Inside a robot's body, a carriage is driven by a horizontal ball screw between two side walls. This part joins the walls behind the carriage. The screw's axis, midway between them, is the datum.

- Hold the screw's floating bearing, 72 mm outside and 17 wide. It carries no thrust.
- Fit between wall seats 462 mm apart and 28 wide. M10 screws come through the walls 75 and 22 mm below the axis and 31 above; 10 mm pins 49 below and 5 above.
- Carry two buffers on the carriage side, 142 mm either side of the axis, each on two M8 screws 25 mm above and below it.
- In a rare crash each buffer pushes with about 40 kN. The part may then bend and be replaced, but must not break.
- The carriage overhangs it from 54 mm above the axis.
- 300 a year.

The crash decides the material. Each buffer pushes 89 mm inside its wall, so the middle carries 40 kN × 89 mm = 3.6 kN m. The bearing bore leaves 136 − 72 = 64 mm of height there. At 25 mm thick, that section yields right through at 64 × 25²/4 × 345 MPa = 3.45 kN m, before any help from the screwed ends. Mild steel would fold at two thirds of that. So I take S355 and accept that a full crash may leave a bend.

The outline is laser-cut from plate. The bore and both ends are then machined in one set-up, which keeps the bearing square to the walls. The top edge stands 46 mm above the axis, 8 below the passing carriage; the lower edge goes down to 90 to take the lowest screw. The threads and reamed holes for the walls lie in the end faces, so the walls clamp the beam from outside. The bore runs straight through, and the bearing can float along it.

The model, in build123d:

```python
"""Cross beam. x runs from wall to wall and y points up; the screw's axis lies at x = 0, y = 540, and the carriage side on z = 0."""

from build123d import *

PITCH = {3: 0.5, 4: 0.7, 5: 0.8, 6: 1, 8: 1.25, 10: 1.5, 12: 1.75, 16: 2, 20: 2.5}
LEAD_IN = 0.8
SEAT = 2
DOWEL = 10
DOWEL_IN = 15
PLATE = 25
WALL_Y = 229
BEAM_LOW, BEAM_TOP, BEAM_BOLTS, BEAM_PINS = 450, 586, (465, 518, 571), (491, 545)
BLOCK_HIGH = 70
RAIL_Y = WALL_Y + SEAT
CHEEK, BLOCK_SHIM = 36, 1  # each shim is picked at assembly, so that the carriage just fills the room between its rails
CHEEK_Y = RAIL_Y - BLOCK_HIGH - BLOCK_SHIM - CHEEK  # inner face of the carriages' cheeks
BUFFER_SCREWS = 50
BUFFER_Y = CHEEK_Y + CHEEK / 2
REACH_SCREW_Z = 540
BALL_OD = 72
HIGH = (Align.CENTER, Align.CENTER, Align.MAX)
FLIP = Rot(180, 0, 0)


def on(at, way, x=None):
    """A place with its z along way."""
    return Location(Plane(tuple(at), x_dir=x, z_dir=way))


BUFFER_HOLES = [Pos(x, 0) for x in (-BUFFER_SCREWS / 2, BUFFER_SCREWS / 2)]


def outline(*corners):
    """A polygon; a corner's third number is its radius."""
    with BuildSketch() as sketch:
        Polygon(*[c[:2] for c in corners], align=None)
        for x, y, r in [c for c in corners if len(c) == 3]:
            fillet(sketch.vertices().sort_by_distance((x, y, 0))[0], r)
    face = sketch.face()
    return face if face.normal_at().Z > 0 else -face


def turned(*corners):
    """The half section (r, z) of a round piece, to be revolved about z."""
    return Plane.XZ * outline(*corners)


def drilled(d, deep):
    Cylinder(d / 2, deep, align=HIGH, mode=Mode.SUBTRACT)


def tapped(m, deep):
    """A blind thread, its tap drill three pitches deeper."""
    core, end = (m - PITCH[m]) / 2, deep + 3 * PITCH[m]
    add(Solid.revolve(turned((0, 0), (m / 2, 0), (m / 2, -deep), (core, -deep), (core, -end), (0, -end - 0.6 * core)), 360, Axis.Z), mode=Mode.SUBTRACT)


def dowel_hole(deep=DOWEL_IN + 2):
    """A blind reamed hole, with its drill's point."""
    add(Solid.revolve(turned((0, 0), (DOWEL / 2, 0), (DOWEL / 2, -deep), (0, -deep - 0.3 * DOWEL)), 360, Axis.Z), mode=Mode.SUBTRACT)


def seat(d, deep):
    """A bored seat with its lead-in."""
    drilled(d, deep)
    Cone(d / 2, d / 2 + LEAD_IN, LEAD_IN, align=HIGH, mode=Mode.SUBTRACT)


def buffer_threads(places):
    with Locations(*[place * at for place in places for at in BUFFER_HOLES]):
        tapped(8, 16)


REACH_BUFFERS = [Pos(y, REACH_SCREW_Z) * Rot(0, 0, 90) for y in (-BUFFER_Y, BUFFER_Y)]  # the middles of the two buffers

with BuildPart() as beam:
    with Locations((0, BEAM_LOW)):
        Box(2 * RAIL_Y, BEAM_TOP - BEAM_LOW, PLATE, align=(Align.CENTER, Align.MIN, Align.MIN))
    with Locations((0, REACH_SCREW_Z, PLATE)):
        seat(BALL_OD, PLATE)
    buffer_threads([at * FLIP for at in REACH_BUFFERS])
    with Locations(*[on((k * RAIL_Y, z, PLATE / 2), (k, 0, 0)) for k in (-1, 1) for z in BEAM_BOLTS]):
        tapped(10, 25)
    with Locations(*[on((k * RAIL_Y, z, PLATE / 2), (k, 0, 0)) for k in (-1, 1) for z in BEAM_PINS]):
        dowel_hole()

result = beam.part
```
